- Drives the gear that turns a desktop robot's head. It must run quietly, in a living room.
- Datum: the gearmotor's face, measured along its shaft.
- Shaft: 3 mm, with a flat that leaves 2.5 mm; the flat runs from 2 mm to the end at 10 mm. A 1.3 mm thick push-on clip needs room at the end.
- Motor plate: 2 mm thick, on the face, with a 5.7 mm recess 0.5 mm deep round the shaft. Two M1.6 screws hold the motor to it, 4.5 mm either side of the shaft; their heads, 3.2 mm across, stand 1.3 mm above the plate, under the pinion.
- Mating gear: acetal, 48 teeth, module 0.8, 20°, profile shift −0.3, 25.7 mm between centres. It lies 3.9 to 8.1 mm from the face and rises 0.8 mm when its overload clutch slips.
- Load: that clutch slips at 0.4 N m on the gear.
- A wall surrounds the pinion at 7.9 mm radius.
- Needed: 10,000 a year.

At slip the teeth carry 0.4 / 0.0192 = 21 N. I choose 16 teeth for a 3:1 step. That is just few enough to undercut, so they take a profile shift of +0.3, which also thickens their roots and matches the gear's −0.3. The tip radius of 7.4 mm clears the wall.

The face is 4.6 mm wide, from 3.7 to 8.3 mm. It covers the gear fully at rest and still shares 3.6 mm with it when the gear rises. There the root stress is about 21 / (3.6 × 0.8 × 0.3) = 24 MPa, which moulded nylon bears. Nylon also runs more quietly on acetal than acetal on itself.

A 5.3 mm hub reaches back 1.7 mm and stops against the end of the flat, which sets the height without a gauge. It passes the motor's screw heads by 0.25 mm, and the teeth run 0.4 mm above them. The bore is 2.94 mm, a light push fit, and its flat carries the torque. A short lead-in starts it on the shaft. The clip only keeps it from creeping off.

The model, in CadQuery:

```python
"""Yaw pinion. z = 0 is the motor end of the teeth, 3.7 mm from the gearmotor's face; z points away from the motor."""

import math
import cadquery as cq

YAW_MODULE = 0.8
YAW_PINION_TEETH = 16
SHIFT = 0.3
PINION_W = 4.6
MOTOR_FLAT = 2
PINION_SEAT = 3.7


def gear_outline(module, teeth, shift):
    """Flanks, tips and roots of involute teeth, 20 degrees, thinned for backlash; tooth 0 points along x."""
    pressure, pitch = math.radians(20), module * teeth / 2
    base, tip, root = pitch * math.cos(pressure), pitch + module * (1 + shift), pitch - module * (1.25 - shift)
    involute = lambda r: math.tan(a := math.acos(min(base / r, 1))) - a
    half = lambda r: (math.pi / 2 + 2 * shift * math.tan(pressure) - 0.09) / teeth + involute(pitch) - involute(r)
    spot = lambda r, a: (r * math.cos(a), r * math.sin(a))
    radii = [root + (tip - root) * k / 5 for k in range(6)]
    step = 2 * math.pi / teeth
    outline = cq.Workplane("XY").moveTo(*spot(root, -half(root)))
    for k in range(teeth):
        a = k * step
        outline = (
            outline.spline([spot(r, a - half(r)) for r in radii[1:]], includeCurrent=True)
            .threePointArc(spot(tip, a), spot(tip, a + half(tip)))
            .spline([spot(r, a + half(r)) for r in radii[-2::-1]], includeCurrent=True)
            .threePointArc(spot(root, a + step / 2), spot(root, a + step - half(root)))
        )
    return outline.close()


PINION_HUB = PINION_SEAT - MOTOR_FLAT
module = YAW_MODULE
teeth = YAW_PINION_TEETH

gear = gear_outline(module, teeth, SHIFT).extrude(PINION_W)
hub = cq.Workplane("XY").circle(5.3 / 2).extrude(-PINION_HUB)

# grips the N20's 3 mm shaft and its flat at 2.5
flat_x = math.sqrt(1.47**2 - 0.98**2)
bore = (
    cq.Workplane("XY")
    .moveTo(-flat_x, 0.98)
    .threePointArc((0, -1.47), (flat_x, 0.98))
    .close()
    .extrude(PINION_W, both=True)
)

# lead-in
lead_in = (
    cq.Workplane("XY", origin=(0, 0, -PINION_HUB))
    .circle(3.5 / 2)
    .extrude(0.6, taper=30)
    .intersect(cq.Workplane("XY").box(4, 2.9, 3, centered=(True, False, False)).translate((0, -2, -3)))
)

result = gear.union(hub).cut(bore).cut(lead_in)
```
